- Job: one of two upright walls that carry a battery drawer's runners inside a driverless carrier.
- Datum: y = 0 at the vehicle's middle, z = 0 at the floor. The wall stands across the vehicle.
- Above: two frame rails, underside at z = 315, covering y = 295 to 345 on each side.
- Below: a floor channel whose lip lies against the wall's inner face, up to z = 108.
- Runner: 53 high, centred at z = 155, with M5 threads at y = -403, -148, 132 and 397. It must shift 2 mm either way along y when the drawer is set.
- Load: half of a 53 kg drawer, drawn out until its centre is 440 mm outside the body.
- An axle pin, 25 in diameter, is fitted through the front one of the two walls at y = 0, z = 250.
- Battery cables cross the wall's line outside the rails, above z = 200.
- Side walls limit the room to y = ±438.
- 80 a year.

The drawer pulls down in the wall's own plane, where flat sheet is stiff. 3 mm S235 is enough, laser-cut without a bend and welded into the frame.

The top edge runs to y = ±345 and meets the full width of both rails. The bottom edge at z = 93 overlaps the channel's lip by 15 mm for the weld. Outside the rails the wall stops at z = 200, so the cables pass over its ends. Those ends reach y = ±425, 13 mm short of the side walls.

Four slots, 9.5 x 5.5, give the M5 screws their 2 mm each way along y but hold the runner's height. The middle window, 150 x 90, lets the axle pin through with room for a hand tool. Two more windows, 170 x 90, flank it. All three start at z = 200, above the runner, so the strip that carries it stays whole.

The part in build123d (millimetres):

```python
"""Bay wall. Hangs from the rails and carries a runner. Its ends are low, to let the battery's cables out."""

from build123d import *

HALF_W = 443
SKIN = 2
HATCH_X = -326
TUBE = 50
WALL = 3
RAIL_Y = 320
RAIL_TOP = 365
RAIL_LOW = RAIL_TOP - TUBE
OUT_W = HALF_W - SKIN
IN_W = OUT_W - WALL
BAY_W = 216
BAY_LIP = 108
RUNNER_L = 850
RUNNER_Z = 155
RUNNER_SLOT = 2
CLEAR = {3: 3.4, 4: 4.5, 5: 5.5, 6: 6.6, 8: 9, 10: 11, 12: 13.5}
UP = (0, 0, 1)
FRONT = (-1, 0, 0)
REAR = (1, 0, 0)
LEFT = (0, -1, 0)
HERE, ABOUT = Location(), Rot(0, 0, 180)
BOTH = [HERE, ABOUT]
CUT = Mode.SUBTRACT


def at(point, way=UP):
    """A place whose z points along way; on a wall its y points up."""
    across = Vector(UP).cross(Vector(way))
    return Location(Plane(point, x_dir=across if across.length > 1e-6 else REAR, z_dir=way))


def within(parents, places, lift=0):
    return [parent * place * Pos(0, 0, lift) for parent in parents for place in places]


def flipped(points):
    return [(-a, b) for a, b in points]


RUNNERS = [at((HATCH_X, RUNNER_L - IN_W, RUNNER_Z), LEFT) * turn * Pos(-BAY_W / 2, 0, 0) for turn in BOTH]  # x points off the bay's wall, z out of the hatch
RUNNER_WALL_HOLES = [at((0, 0, z), FRONT) for z in (15, 280, 560, 815)]
RUNNER_WALL_SCREWS = within(RUNNERS[:1], RUNNER_WALL_HOLES, WALL)


def prism(plane, points, depth, mode=Mode.ADD, r=0):
    with BuildSketch(Plane(plane) if isinstance(plane, Location) else plane, mode=Mode.PRIVATE) as outline:
        Polygon(*points, align=None)
        if r:
            fillet(outline.vertices(), r)
    way = (Plane(plane) if isinstance(plane, Location) else plane).z_dir
    extrude(outline.sketch, depth, dir=way, mode=mode)


def slots(places, length, width, z0, z1, mode=CUT):
    """A round-ended slot along each place's x."""
    with BuildSketch(*[Plane(place).offset(z0) for place in places], mode=Mode.PRIVATE) as outline:
        SlotOverall(length, width)
    extrude(outline.sketch, z1 - z0, mode=mode)


def windows(plane, spans, depth, r=10):
    """Round-cornered windows (u0, u1, v0, v1) from a plane inward."""
    with BuildSketch(plane, mode=Mode.PRIVATE) as outline:
        for u0, u1, v0, v1 in spans:
            with Locations(((u0 + u1) / 2, (v0 + v1) / 2)):
                RectangleRounded(abs(u1 - u0), abs(v1 - v0), r)
    extrude(outline.sketch, -depth, mode=CUT)


end, sill, rail = IN_W - 13, RUNNER_Z + 45, RAIL_Y + TUBE / 2
half, face = [(end, BAY_LIP - 15), (end, sill), (rail, sill), (rail, RAIL_LOW)], at((WALL / 2, 0, 0), REAR)
with BuildPart() as wall:
    prism(face, half + flipped(half)[::-1], -WALL, r=4)
    windows(Plane(face), [(-270, -100, sill, 290), (-75, 75, sill, 290), (100, 270, sill, 290)], WALL)  # the axle's pin goes in through the middle one
    slots([at((WALL / 2, place.position.Y, RUNNER_Z), REAR) for place in RUNNER_WALL_SCREWS], CLEAR[5] + 2 * RUNNER_SLOT, CLEAR[5], -WALL, 0)

result = wall.part
```
